Two guide blocks on a linear carriage must both be greased from one nipple, reached from the right. Design the piece that shares out the grease.

The datum is the carriage's flat underside, midway between the blocks and on the rail's centre line. The blocks' facing ends are 9.9 mm apart. Each has an oil hole 2 mm across and 2.5 deep, on the centre line, 2.8 below the underside. Soft tubes, 2.1 outside, 1.2 inside and 5 long, press into these holes.

The rail, 24 wide, has its top 5.5 below the underside. A shoulder stands 20 to the left, and the channel's wall is 23 to the right. The carriage offers one M3 thread, 16 to the left. The nipple has an M3 shank 3.5 long and stands 3 proud. The medium is lithium grease, applied by hand gun. Yearly need: 1,000.

Space sets the outside. A bar 8 mm wide leaves 0.95 mm to each guide block, and 5 mm of height leaves 0.5 mm over the rail. From the shoulder, 39 mm of length ends 19 mm right of centre, so the nipple's tip stops 1 mm short of the wall.

I saw it from brass bar and drill it. Brass drills cleanly and needs no coating against rust.

The M3 tapping drill, 2.5 mm, simply runs on to 20 mm deep and becomes the gallery. It passes the centre line, where a 1.2 mm way from each side meets it. Each way opens into a 2 mm socket, 2.2 deep, that grips its tube.

The fixing hole is 3.4 mm, 16 mm to the left. There the screw's 5.5 mm head hangs beside the rail, 1.25 mm clear of its edge.

CAD program (FreeCAD, mm):

```python
"""Grease manifold. Hangs between the guide blocks, with its end against the datum shoulder, and feeds the oil hole of each from one nipple."""

import math
import FreeCAD as App
import Part
from FreeCAD import Vector

EDGE, SMALL_EDGE = 0.5, 0.3  # edge breaks and lead-ins
PITCH = {2: 0.4, 3: 0.5, 4: 0.7, 5: 0.8, 6: 1}
CLEAR = {2: 2.4, 3: 3.4, 4: 4.5}
TAP_MOUTH = 0.2
DRILL_POINT = 140
GUIDE_W = 40
OIL_HOLE_D = 2
OIL_HOLE_DROP = 2.8
GREASE_WAY_D = 1.2
MANIFOLD_L, MANIFOLD_W, MANIFOLD_H, MANIFOLD_TAP, MANIFOLD_SCREW_X, GALLERY_L = 39, 8, 5, 5, -16, 20
TUBE_SEAT = 2.2
MANIFOLD_END = MANIFOLD_L - GUIDE_W / 2


def fore(x, y, z):
    """A place whose z points along -Y and whose y points up."""
    return App.Placement(Vector(x, y, z), App.Rotation(Vector(1, 0, 0), Vector(0, 0, 1), Vector(0, -1, 0), "ZXY"))


def aft(x, y, z):
    """A place whose z points along +Y and whose y points up."""
    return App.Placement(Vector(x, y, z), App.Rotation(Vector(-1, 0, 0), Vector(0, 0, 1), Vector(0, 1, 0), "ZXY"))


def flank(x, y, z):
    """A place whose z points sideways, away from the middle, and whose y points up."""
    side = math.copysign(1, x)
    return App.Placement(Vector(x, y, z), App.Rotation(Vector(0, side, 0), Vector(0, 0, 1), Vector(side, 0, 0), "ZXY"))


def stepped_hole(place, *steps):
    """The cutter for a hole through (diameter, depth) steps, down from a place."""
    corners = [Vector(0, 0, 0), *[Vector(d / 2, 0, -depth) for d, depth in steps if d], Vector(0, 0, -steps[-1][1])]
    profile = Part.Face(Part.makePolygon(corners + corners[:1]))
    cutter = profile.revolve(Vector(0, 0, 0), Vector(0, 0, 1), 360)
    cutter.Placement = place
    return cutter


def mouth(d, depth=0, edge=EDGE):
    return (d + 2 * edge, depth), (d, depth + edge)


def point(d):
    """Length of a drill's point."""
    return d / 2 / math.tan(math.radians(DRILL_POINT / 2))


gallery = 3 - PITCH[3]
manifold = Part.makeBox(MANIFOLD_L, MANIFOLD_W, MANIFOLD_H, Vector(MANIFOLD_END - MANIFOLD_L, -MANIFOLD_W / 2, -MANIFOLD_H))
manifold = manifold.cut(stepped_hole(
    flank(MANIFOLD_END, 0, -MANIFOLD_H / 2),
    *mouth(3, edge=TAP_MOUTH), (3, MANIFOLD_TAP), (gallery, MANIFOLD_TAP), (gallery, GALLERY_L), (0, GALLERY_L + point(gallery)),
))
for place in (fore(0, -MANIFOLD_W / 2, -OIL_HOLE_DROP), aft(0, MANIFOLD_W / 2, -OIL_HOLE_DROP)):
    manifold = manifold.cut(stepped_hole(
        place,
        *mouth(OIL_HOLE_D, edge=SMALL_EDGE), (OIL_HOLE_D, TUBE_SEAT), (GREASE_WAY_D, TUBE_SEAT), (GREASE_WAY_D, MANIFOLD_W / 2),
    ))
manifold = manifold.cut(Part.makeCylinder(CLEAR[3] / 2, MANIFOLD_H + 2, Vector(MANIFOLD_SCREW_X, 0, -MANIFOLD_H - 1)))

result = manifold.removeSplitter()
Part.show(result)
```
